- Trunnion on which one side of a robot's wrist swings; a bevel gear's shaft runs through it.
- Datum: forearm middle plane, outward along the swing axis. Forward is 0°.
- Wrist bearing 45 × 58 × 7 from 19 to 26, then a seal collar of bore Ø45.04 up to 31 and a 0.3 mm shim, both clamped by this part.
- Forearm cheek: bore Ø54 from 33.5 to 39, outer face at 39, pocket Ø66, M3 threads at radius 29.75 (±35, ±75, ±127°). Bosses Ø8.4 at (33, 0) and (−7, ±34).
- Bevel shaft: Ø17 with two 17 × 30 × 7 bearings, and a Ø20 sleeve for a 20 × 30 × 4 seal. Grease inside, belt outside.
- A Ø34 pulley flange turns from 42.5.
- Radial load 0.67 kN. It must come out for service.
- 400 a year.

The wrist's weight and the gear's alignment both hang on this piece, so journal and bore are turned concentric in 6061-T6.

The journal is Ø45.01, a light press in the wrist bearing. The next step, Ø53.96, centres in the cheek, and its shoulder at 31.3 clamps shim, collar and bearing ring.

The bore is Ø29.99 right through. It takes both shaft bearings, with a circlip groove between them to hold the shaft both ways, and the seal outside them. That leaves 7.5 mm of wall. The load acts 11 mm inside the cheek: 670 × 11 = 7.4 N·m, which would be only 1.1 MPa even if it all fell on the groove's section.

The 3 mm flange ends at 42, 0.5 mm below the pulley, and has three bites for the bosses. Because the journal is tight, three M3 jacking threads push against the cheek.

The model, in CadQuery:

```python
"""Twist housing."""

import math
import cadquery as cq


def polar(r, angle, about=(0, 0)):
    return about[0] + r * math.cos(math.radians(angle)), about[1] + r * math.sin(math.radians(angle))


PLAY = 0.04
GRIP = 0.01
CLEAR = {3: 3.4, 4: 4.5, 5: 5.5, 6: 6.6, 8: 9}

WRIST_WEB = 39
WRIST_CIRCLE = [polar(29.75, s * a) for s in (1, -1) for a in (35, 75, 127)]
CHEEK_BORE = 54
NOSE_BOSSES = [(-7, -34), (33, 0), (-7, 34)]
WRIST_JOURNAL = (19, 26)
WRIST_SHIM = 0.3
WRIST_FLANGE_Y = 42
COLLAR_Y = 31
TWIST_BEARINGS = (19, 27.2)
CLIP = 1.2

start = WRIST_JOURNAL[0]
collar_top = COLLAR_Y + WRIST_SHIM
edge = 0.3
collar_r = (45 + GRIP) / 2
spigot_r = (CHEEK_BORE - PLAY) / 2
flange_r = 65 / 2
bore_r = (30 - GRIP) / 2

# the outside and the bore of the turned piece, with a chamfer on each outer edge
piece = (
    cq.Workplane("XZ")
    .polyline([
        (collar_r - edge, start),
        (collar_r, start + edge),
        (collar_r, collar_top),
        (spigot_r - edge, collar_top),
        (spigot_r, collar_top + edge),
        (spigot_r, WRIST_WEB),
        (flange_r - edge, WRIST_WEB),
        (flange_r, WRIST_WEB + edge),
        (flange_r, WRIST_FLANGE_Y - edge),
        (flange_r - edge, WRIST_FLANGE_Y),
        (bore_r + edge, WRIST_FLANGE_Y),
        (bore_r, WRIST_FLANGE_Y - edge),
        (bore_r, start + edge),
        (bore_r + edge, start),
    ])
    .close()
    .revolve(360, (0, 0, 0), (0, 1, 0))
)

# clip groove in the bore
groove = (
    cq.Workplane("XY", origin=(0, 0, TWIST_BEARINGS[1] - CLIP - 0.05))
    .circle(31.4 / 2)
    .extrude(CLIP + 0.1)
)
piece = piece.cut(groove)

# bites for the cover bosses
reach, width = 12, 13.5
floor = WRIST_WEB - 0.5
for u, v in NOSE_BOSSES:
    way = math.degrees(math.atan2(v, u))
    bite = (
        cq.Workplane("XY", origin=(0, 0, floor))
        .center(*polar(reach / 2, way, (u, v)))
        .slot2D(reach + width, width, way)
        .extrude(WRIST_FLANGE_Y - floor)
    )
    piece = piece.cut(bite)

# flange screws and jacking threads
flange_face = cq.Workplane("XY", origin=(0, 0, WRIST_FLANGE_Y))
piece = (
    piece.copyWorkplane(flange_face)
    .pushPoints(WRIST_CIRCLE)
    .hole(CLEAR[3], WRIST_FLANGE_Y - floor)
    .copyWorkplane(flange_face)
    .pushPoints([polar(29.75, a) for a in (55, 180, -55)])
    .hole(3, WRIST_FLANGE_Y - floor)
)

result = piece
```
